- Closes the gap between a rover's wheel bay and the dry box that holds its battery and electronics.
- Sideways sizes count from the rover's centreline, heights from the ground.
- Inner edge: meets the end of a 3 mm steel wall at 205 mm, and is to become one piece with it.
- Outer edge: lies on a 40 mm slotted post, 330 to 370 mm out and 100 to 345 mm high, with its slot at 350 mm.
- Above the post runs a rail that fills 330 to 370 mm out and 345 to 385 mm up.
- The deck's underside is at 385 mm, the floor's upper face at 100 mm.
- Load: thrown mud, water and small stones. The wall itself is held by the frame.
- 80 are needed a year.

This is a splash shield with almost no load, so thin sheet will do. It must join a steel wall, which rules out aluminium: it is laser-cut from 1.5 mm DC01 and welded to the wall's end. The pair is then powder coated together.

The outline follows its neighbours. The inner edge stands at 205 mm, on the wall. The outer edge ends at 366 mm, 4 mm short of the post's outer side, so it can't hold a side panel off the post. The top outer corner is notched at 329 mm out and 344 mm up to pass the rail, and the rest reaches 384 mm, 1 mm under the deck. That gap lets the deck lie on its rails and not on this edge. The notch's level edge lies 1 mm under the rail too, whose underside is at 345 mm: with both at one height, a coat of powder or a weld set slightly high could hold the rail off its post. The post behind that gap still closes the box.

Two 6.6 mm holes on the post's slot line, 175 and 295 mm high, take M6 screws into slot nuts. The nuts slide, so the heights need no accuracy.

The part in build123d (millimetres):

```python
"""Bulkhead, drawn flat: x runs outward from the rover's centreline, y upward from the ground."""

from build123d import *

DECK_W = 740
DECK_Z = 385
BELLY_Z = 100
SPINE_W = 410
RAIL = 40  # 40 series profile, slot 8
SIDE_Y = (DECK_W - RAIL) / 2
CLEAR = {3: 3.4, 4: 4.5, 5: 5.5, 6: 6.6, 8: 9, 10: 11}  # clearance holes, ISO 273
BULKHEAD_T = 1.5
BULKHEAD_SCREWS = [(SIDE_Y, 295), (SIDE_Y, 175)]
SPLASH_GAP = 1
ADD, CUT = Mode.ADD, Mode.SUBTRACT
FOOT_ON = (Align.CENTER, Align.CENTER, Align.MIN)


def rods(d, z0, z1, at=((0, 0),), plane=Plane.XY, mode=ADD):
    """Cylinders from z0 to z1 along the plane's normal."""
    with Locations(*[plane.location * Pos(a, b, min(z0, z1)) for a, b in at]):
        Cylinder(d / 2, abs(z1 - z0), align=FOOT_ON, mode=mode)


def holes(d, z0, z1, at=((0, 0),), plane=Plane.XY):
    rods(d, z0, z1, at, plane, CUT)


def outline(points, plane=Plane.XY):
    """A sketch through (a, b) or (a, b, corner radius)."""
    with BuildSketch(plane) as sketch:
        with BuildLine():
            Polyline(*[p[:2] for p in points], close=True)
        make_face()
        for a, b, r in (p for p in points if len(p) == 3):
            fillet(sketch.vertices().sort_by_distance((a, b, 0))[0], r)
    return sketch.sketch


def prism(points, z0, z1, plane=Plane.XY, mode=ADD):
    extrude(outline(points, plane.offset(z0)), amount=z1 - z0, dir=plane.z_dir, mode=mode)


def plate(points, t, bores=(), windows=()):
    """A flat piece about its middle plane; bores are (diameter, places)."""
    with BuildPart() as piece:
        prism(points, -t / 2, t / 2)
        for window in windows:
            prism(window, -t, t, mode=CUT)
        for d, at in bores:
            holes(d, -t, t, at)
    return piece.part


UNDER_DECK, UNDER_RAIL = DECK_Z - SPLASH_GAP, DECK_Z - RAIL - SPLASH_GAP

a, b, step = SPINE_W / 2, DECK_W / 2 - 4, DECK_W / 2 - RAIL - SPLASH_GAP

result = plate([(a, BELLY_Z, 1), (b, BELLY_Z, 1), (b, UNDER_RAIL, 1), (step, UNDER_RAIL), (step, UNDER_DECK, 1), (a, UNDER_DECK, 1)], BULKHEAD_T, [(CLEAR[6], BULKHEAD_SCREWS)])
```
